Design the pin that holds a caster's swivel together for good. It clamps a dished plate and two bearing cups, 3.9 mm thick in all, whose holes will be pierced 0.15 mm over the pin. Taking the top of this stack as datum, the dish above it is 2.3 mm deep with a flat floor 16.2 mm across, and nothing may stand out of it. Below the stack, the lower cup is flat over about 15 mm and then slopes away downward. The wheel carries 600 N at 28 mm from the pin's axis; assume that the pin takes the whole tipping moment. The stack is closed once, at assembly, and never reopened. We need 300,000 a year.

The moment is 600 × 28 = 16,800 N·mm. A 10 mm shank has a section modulus of 98 mm³, which gives 171 MPa. Soft heading steel C10C yields at about 200 MPa, and a 9 mm shank would reach 235, so 10 mm it is.

The steel has to be soft because the tail is spun over the lower cup at assembly. That closes the stack without a thread or nut that could work loose. The head is 16 mm across and 2 mm high, which fills the dish's flat floor and stays 0.3 mm below its rim. The finished tail is 15 mm across and 2.2 mm high, as wide as the flat under the cup. Both have rounded outer edges. The pin is cold headed in one blow and zinc plated.

The model, in FreeCAD:

```python
"""Kingpin."""

import FreeCAD as App
import Part
from FreeCAD import Vector

PLATE_T = 1.5
KINGPIN_HEAD = (16, 2)
KINGPIN_D, KINGPIN_TAIL = 10, (15, 2.2)
CUP_T = 1.2
KINGPIN_GRIP = PLATE_T + 2 * CUP_T
head = KINGPIN_HEAD
d = KINGPIN_D
grip = KINGPIN_GRIP
tail = KINGPIN_TAIL

pin = Part.makeCylinder(head[0] / 2, head[1])
top_edge = max(pin.Edges, key=lambda e: e.CenterOfMass.z)
pin = pin.makeFillet(head[1] / 2, [top_edge])

shank = Part.makeCylinder(d / 2, grip, Vector(0, 0, -grip))

tail_end = Part.makeCylinder(tail[0] / 2, tail[1], Vector(0, 0, -grip - tail[1]))
bottom_edge = min(tail_end.Edges, key=lambda e: e.CenterOfMass.z)
tail_end = tail_end.makeFillet(tail[1] / 2, [bottom_edge])

pin = pin.multiFuse([shank, tail_end]).removeSplitter()

result = pin
Part.show(result)
```
